The base closes the bottom of a walking robot's leg cage. Heights are from the plane of the pillar ends, radii and angles from the cage's upright axis.

- Six pillars come down from the ring above, 3.8 mm thick at the end, with 1.65 mm holes 6 mm deep. They stand at radius 26.2, 24.5 degrees either side of -30, 90 and 210 degrees.
- Three 3 mm pivot posts turn in the base at radius 29.5, on those three directions. They reach 3.3 mm below the plane, and their shoulders are 0.4 mm above it.
- A guide slides 5.3 mm each way along x, its underside 1.7 mm below the plane. Its 4.2 mm pegs end 3.7 mm below the plane, at x = ±12 and at y = -15.5. Under each is a 5.4 mm head, 1.7 mm high, which must not protrude. Each x peg pushes sideways with 9 N.
- A 5.4 mm screw head, up to 2.5 mm off centre, is driven from below.

Indoor use; 20,000 a year.

Three jobs meet here: holding the pillars, bearing the posts and steering the guide. One ABS moulding does all three, and its tool needs no slides.

A 34 mm disc, 1.8 mm thick, carries three lobes with 1.5 mm walls. Each pillar stands in a 4 mm socket that rises 2.5 mm round its end, so the screw takes no side load. Under the pillar 1.5 mm of floor remains, and a 2 x 6 screw bites 4.5 mm. The posts turn in 3.2 mm bores.

The guide's tracks are 1.8 mm thick. The main one is 4.35 mm wide, which leaves its pegs 0.15 mm of play. The side one is 4.55 mm, so that the two pegs on x do the steering and the third cannot jam them. Recesses under the tracks are 1.9 mm deep and hide the 1.7 mm heads. An 11 mm hole in the middle passes the screw head and its driver.

The model, in build123d:

```python
"""Base. z points up, and the plane of the pillar ends is at z = 31."""

from math import cos, radians, sin
from build123d import *

WALL = 1.5
DRAFT = 0.6
PLAY, CLOSE = 0.2, 0.15  # in moulded running fits, and in those that set the stride
CLEAR = 2.3
JOURNAL, JOURNAL_HEAD = 4.2, 5.4  # moulded pivots under washer-head screws
TRIPOD_A, TRIPOD_B = (-90, 30, 150), (-30, 90, 210)
PILLAR_R, PILLAR_ANGLE, PILLAR_D, PILLAR_FOOT = 26.2, 24.5, 4.4, 31
BASE_UNDER, BASE_BEVEL, BASE_FLOOR, BASE_RIM, BASE_SOCKET = 25.5, 26.8, 27.3, 31, 33.5
BASE_DISC_R, BASE_BOSS_D, BASE_HOLE_D = 17, 6.6, 11  # the hole passes the middle screw's head and its driver
POST_R, POST_D, POST_FOOT = 29.5, 3.0, 31.3
GUIDE_ANGLE = TRIPOD_A[0]
GUIDE_TRAVEL = 5.3
GUIDE_PEGS = [(0, -12), (0, 12), (15.5, 0)]  # before the turn by GUIDE_ANGLE; two steer, the third holds the guide down
TRACK_UNDER, TRACK_TOP = 27.4, 29.2


def polar(radius, angle):
    return radius * cos(radians(angle)), radius * sin(radians(angle))


def polygon(points, radius=0):
    face = Face(Wire.make_polygon(points))
    return face.fillet_2d(radius, face.vertices()) if radius else face


def oblong(x0, x1, y0, y1, radius=0):
    return polygon([(x0, y0), (x1, y0), (x1, y1), (x0, y1)], radius)


def disc(at, d):
    return Pos(*at) * Face(Wire.make_circle(d / 2))


def slot(a, b, width):
    with BuildSketch() as sketch:
        SlotCenterPoint([(u + v) / 2 for u, v in zip(a, b)], b, width)
    return sketch.face()


def both_sides(points):
    """An outline that is symmetric about x, from its upper half."""
    return points + [(x, -y) for x, y in reversed(points) if y]


def prism(face, start, end, angle=0, on=Plane.XY):
    """The face at height start, drawn to end; it narrows by angle, or widens if that is negative."""
    way = 1 if end > start else -1
    solid = Solid.extrude(Pos(0, 0, start) * face, (0, 0, end - start))
    if angle:
        sides = [f for f in solid.faces() if abs(f.normal_at().Z) < 0.5]
        solid = solid.draft(sides, Plane((0, 0, start), z_dir=(0, 0, way)), angle)
    return on * solid


def pad(face, start, end, angle=DRAFT, mode=Mode.ADD, on=Plane.XY):
    add(prism(face, start, end, angle, on), mode=mode)


def pocket(face, start, end, angle=DRAFT, on=Plane.XY):
    pad(face, start, end, angle, Mode.SUBTRACT, on)


def boss(at, d, start, end, angle=DRAFT, on=Plane.XY):
    pad(disc(at, d), start, end, angle, on=on)


def hole(at, d, start, end, angle=0, on=Plane.XY):
    pocket(disc(at, d), start, end, angle, on)


PILLARS = [polar(PILLAR_R, a + way * PILLAR_ANGLE) for a in TRIPOD_B for way in (-1, 1)]


def track_faces(width, slack=0.0):
    """The guide's long track through the middle, and the short one of its third peg."""
    reach, aside = GUIDE_PEGS[1][1] + GUIDE_TRAVEL, GUIDE_PEGS[2][0]
    return [Rot(0, 0, GUIDE_ANGLE) * track for track in (slot((0, -reach), (0, reach), width), slot((aside, -GUIDE_TRAVEL), (aside, GUIDE_TRAVEL), width + slack))]


socket = polar(PILLAR_R, PILLAR_ANGLE)
corners = both_sides([(socket[0], socket[1]), (POST_R, 0)])
lobe = lambda reach: Face(polygon(corners).outer_wire().offset_2d(reach))
with BuildPart() as base:
    boss((0, 0), 2 * BASE_DISC_R, BASE_UNDER, BASE_FLOOR, 0)
    for angle in TRIPOD_B:
        here = Rot(0, 0, angle)
        pad(here * lobe(BASE_BOSS_D / 2 + 0.2), BASE_BEVEL, BASE_RIM)
        pad(here * lobe(BASE_BOSS_D / 2 + 0.2), BASE_BEVEL, BASE_UNDER, 30)
        pad(here * oblong(BASE_DISC_R - 3, PILLAR_R - 2, -5, 5), BASE_UNDER, BASE_FLOOR, 0)
        pocket(here * lobe(BASE_BOSS_D / 2 - 1.3), BASE_RIM, BASE_FLOOR)
        boss(polar(POST_R, angle), BASE_BOSS_D - 0.4, BASE_FLOOR, POST_FOOT)
        hole(polar(POST_R, angle), POST_D + PLAY, BASE_FLOOR, POST_FOOT, -DRAFT)
    for at in PILLARS:
        boss(at, BASE_BOSS_D, BASE_FLOOR, BASE_SOCKET)
        hole(at, PILLAR_D - 0.4, PILLAR_FOOT, BASE_SOCKET, -3)
        hole(at, CLEAR, BASE_UNDER, PILLAR_FOOT)
        hole(at, 4.2, PILLAR_FOOT - WALL, BASE_UNDER, -DRAFT)
    boss((0, 0), BASE_HOLE_D + 2 * WALL, BASE_UNDER, TRACK_TOP)
    pad(track_faces(13)[0], BASE_UNDER, BASE_FLOOR, 0)
    for rim, recess in zip(track_faces(8.6), track_faces(JOURNAL_HEAD + 0.8)):
        pad(rim, BASE_UNDER, TRACK_TOP)
        pocket(recess, TRACK_UNDER, BASE_UNDER, -DRAFT)
    for track in track_faces(JOURNAL + CLOSE, PLAY):
        pocket(track, TRACK_UNDER, TRACK_TOP, 0)
    hole((0, 0), BASE_HOLE_D, TRACK_UNDER, TRACK_TOP, -DRAFT)
    hole((0, 0), BASE_HOLE_D, TRACK_UNDER, BASE_UNDER, -DRAFT)

result = base.part
```
